After a crash, a racing quadcopter often lies on its back. A piece on its roof must prop it up so that the motors can flip it over. Measured from the frame centre and the roof's upper face, tail toward +x:

- Two M3 screws at (26, ±10) mm hold it; their 5.7 mm heads must be reached from above. With 10 mm screws and a 2 mm roof, at least 5 mm must enter the posts below.
- The roof ends near x = 32, with a notch in the middle reaching in to x = 28.
- The top must stand 30 to 45 mm above the roof.
- An inverted landing pushes the top rearward with 50 N. The piece may fold but must recover.
- Propellers of 64.75 mm radius turn about (67.2, ±67.2); keep 1 mm clear.
- Light, weatherproof, 500 a year.

A stiff fin would pass 50 × 34.4 = 1,720 N mm into two small screws. A soft one folds first, so I mould it in TPU. Whether it always recovers must be tested.

It stands 34.4 mm high, a hollow blade open toward the tail. Two side walls lean together from a broad foot to a narrow top. The flat front wall, about 3.5 mm thick over most of the hollow, leans 7° toward the nose. The hollow saves weight, and its open back lets the mould's core out.

The floor is 5 mm thick where the walls bend it. It dishes down to 2.4 mm under each screw head, so 5.6 mm of screw enters the post.

The foot follows the roof's notched tail. Its rear corners are cut back to about 66.3 mm from the rotor axes, 1.5 mm outside the propellers.

CAD program (CadQuery, mm):

```python
"""Fin."""

import math
import cadquery as cq

M3_CLEAR = 3.2
BUTTON_HEAD_D = 5.7
POST_X, POST_Y = 26.0, 10.0  # the roof's four screws lie at (±26, ±10); the fin takes the two at the tail
TAIL_NOTCH_X = 28.0
FOOT_T = 2.4  # under the top screws
SOFT_PLAY = 0.3  # between a mount and what it must clear
HEAD_ROOM_D = BUTTON_HEAD_D + SOFT_PLAY
FIN_H, FIN_BACK_X = 34.4, 33.0
FIN_FRONT_X, FIN_LEAN = 13.8, 7  # the front face is flat, and leans toward the nose
FIN_ROWS = [(z, FIN_FRONT_X - z * math.tan(math.radians(FIN_LEAN)), *widths) for z, *widths in [(0, 10.5, 16.5), (8, 8.6, 17.2), (FIN_H, 1.8, 4.5)]]
FIN_HOLLOW_ROWS = [(FOOT_T, 17, 8.4, 11.5), (8, 16.4, 7.7, 13.5), (19, 15, 4.3, 10.6), (28, 15, 0.4, 0.6)]
FIN_FLOOR_T, FIN_RAMP_X = 5.0, (25.5, 28.5)  # the floor is thick where a knock bends it, and runs down to the heel
FIN_DISH_D = 13.0  # the floor is dished round each screw
FIN_BACK = [(15.2, FIN_H), (17.3, 24), (19.8, 16), (22.5, 10.2), (26, 6), (30.4, FOOT_T)]
FIN_KNEE_X = 26.6
FIN_PLAN_HALF = [(TAIL_NOTCH_X - 0.5, 0, 2), (31.6, 6, 1), (31, 11.5, 1), (FIN_KNEE_X, 14.6, 0), (0, 14.6, 0)]  # the heel is cut back to clear the propeller
REAR_POSTS = [(POST_X, -POST_Y), (POST_X, POST_Y)]


def mirrored_in_y(half):
    """A whole outline from the corners of its +y half."""
    return half + [(x, -y, r) for x, y, r in reversed(half) if y]


def outline(corners):
    """A tall prism on a polygon with each corner rounded to its own radius."""
    prism = (
        cq.Workplane("XY", origin=(0, 0, -2 * FIN_H))
        .polyline([(x, y) for x, y, _ in corners])
        .close()
        .extrude(4 * FIN_H)
    )
    for x, y, radius in corners:
        if radius:
            prism = prism.edges("|Z").edges(cq.selectors.NearestToPointSelector((x, y, 0))).fillet(radius)
    return prism


def fin_section(z, front, front_w, back_w):
    """The fin's wedge at one height, before its back is cut."""
    return cq.Wire.makePolygon(
        [
            cq.Vector(front, -front_w, z),
            cq.Vector(FIN_BACK_X, -back_w, z),
            cq.Vector(FIN_BACK_X, back_w, z),
            cq.Vector(front, front_w, z),
        ],
        close=True,
    )


def fin_hollow():
    """The room between the fin's walls, which opens toward the tail, and the recesses for its screws."""
    posts = cq.Workplane("XY", origin=(0, 0, FOOT_T)).pushPoints(REAR_POSTS)
    dish = cq.Solid.makeCone(HEAD_ROOM_D / 2, FIN_DISH_D / 2, FIN_FLOOR_T - FOOT_T)
    floor = (
        cq.Workplane("XZ")
        .polyline([(0, FOOT_T), (FIN_RAMP_X[1], FOOT_T), (FIN_RAMP_X[0], FIN_FLOOR_T), (0, FIN_FLOOR_T)])
        .close()
        .extrude(FIN_H, both=True)
        .cut(posts.eachpoint(dish, useLocalCoordinates=True))
    )
    head_room = cq.Workplane("XY", origin=(0, 0, FOOT_T)).pushPoints(REAR_POSTS).circle(HEAD_ROOM_D / 2).extrude(FIN_H)
    hollow = cq.Workplane(obj=cq.Solid.makeLoft([fin_section(*row) for row in FIN_HOLLOW_ROWS], True))
    return hollow.cut(floor).union(head_room)


def fin_back():
    """All that lies behind the fin's concave back, seen from the side."""
    return (
        cq.Workplane("XZ")
        .spline(FIN_BACK)
        .lineTo(2 * FIN_BACK_X, FOOT_T)
        .lineTo(2 * FIN_BACK_X, FIN_H)
        .close()
        .extrude(FIN_H, both=True)
    )


fin = (
    cq.Workplane(obj=cq.Solid.makeLoft([fin_section(*row) for row in FIN_ROWS]))
    .cut(fin_hollow())
    .cut(fin_back())
    # The foot follows the top plate's notched tail
    .intersect(outline(mirrored_in_y(FIN_PLAN_HALF)))
    .cut(cq.Workplane("XY").pushPoints(REAR_POSTS).circle(M3_CLEAR / 2).extrude(FOOT_T))
)

result = fin
```
